- Needed: the hub of an AGV's drive wheel, 800 a year at two per vehicle.
- Datum: the output face of the wheel gearbox, outward positive. The face is 76 mm across, with a 32 mm spigot 8 mm high and eight M8 threads, 16 mm deep, on a 56 mm circle.
- Behind this face the gearbox housing is 100 mm across. A fixed plate stands at −48 mm.
- A polyurethane tread will be moulded onto the hub. Finished, it is 200 mm across and runs from −33 to +17 mm. It must be at least 5 mm thick everywhere.
- Nothing, screw heads included, may stand beyond +30 mm.
- Load: 2.3 kN radial and 130 N m peak torque, at up to 150 rpm.
- Concrete floors, at times wet.

The tread's middle lies 8 mm inboard of the gearbox face, so the hub becomes a cup that reaches back over the housing. To the middle of the 12 mm web it is 14 mm, so the wheel load bends the web with only 2.3 kN × 14 mm = 32 N m.

It is turned from a sawn disc of 6061-T6 in two chuckings. The 12 mm web bears on the output face, and its 32 mm bore centres the wheel on the spigot. Eight 9 mm holes take the screws. At peak torque each must hold 130/0.028/8 = 580 N by friction. Six 25 mm holes on a 112 mm circle lighten the web.

The rim is 185 mm across with an 8 mm wall, which leaves 7.5 mm of tread. A raised ring in its middle, 188 mm across and 10 mm wide, keys the tread against sliding off sideways and still leaves 6 mm over it. The web sits 5 mm inside the rim's outer edge, so the M8 heads end at +20 mm.

The part in FreeCAD (millimetres):

```python
"""Wheel hub. A cup whose open edge, toward the gearbox, is z = 0; the gearbox's output face lies at z = 33, and outward is +z."""

import math
import FreeCAD as App
import Part
from FreeCAD import Vector

WHEEL_W = 50
RIM_D = 185
RIM_KEY_D = 188
RIM_KEY_W = 10
WEB_AT, WEB_T, WHEEL_PILOT, WHEEL_PCD, WHEEL_SCREWS = 33, 12, 32, 56, 8
WEB_HOLE, WEB_HOLE_PCD, WEB_HOLES = 25, 112, 6
CLEAR = {3: 3.4, 4: 4.5, 5: 5.5, 6: 6.6, 8: 9, 10: 11}


def polar(radius, angle):
    return radius * math.cos(math.radians(angle)), radius * math.sin(math.radians(angle))


def circle_of(diameter, count, start=0):
    return [polar(diameter / 2, start + 360 * k / count) for k in range(count)]


def bore(shape, diameter, z0, z1, at=((0, 0),)):
    return shape.cut([Part.makeCylinder(diameter / 2, z1 - z0, Vector(x, y, z0)) for x, y in at])


RIM = [(d / 2, (WHEEL_W + w) / 2) for d, w in ((RIM_D, -WHEEL_W), (RIM_D, -RIM_KEY_W), (RIM_KEY_D, -RIM_KEY_W), (RIM_KEY_D, RIM_KEY_W), (RIM_D, RIM_KEY_W), (RIM_D, WHEEL_W))]

rim, pilot, face = RIM_D / 2, WHEEL_PILOT / 2, WEB_AT + WEB_T

# Half section as (radius, z), closed by the rounded corner between web and rim
corner = 3
points = [Vector(r, 0, z) for r, z in (
    (rim - 8, WEB_AT - corner), (rim - 8, 0), *RIM, (rim - 8, WHEEL_W), (rim - 10, face),
    (pilot, face), (pilot, WEB_AT + 0.5), (pilot + 0.5, WEB_AT), (rim - 8 - corner, WEB_AT))]
dx, dz = polar(corner, 45)
middle = Vector(rim - 8 - corner + dx, 0, WEB_AT - corner + dz)
arc = Part.Arc(points[-1], middle, points[0]).toShape()
profile = Part.Face(Part.Wire(Part.makePolygon(points).Edges + [arc]))

part = profile.revolve(Vector(0, 0, 0), Vector(0, 0, 1), 360)
part = bore(part, CLEAR[8], WEB_AT, face, circle_of(WHEEL_PCD, WHEEL_SCREWS))
part = bore(part, WEB_HOLE, WEB_AT, face, circle_of(WEB_HOLE_PCD, WEB_HOLES))

result = part
Part.show(result)
```
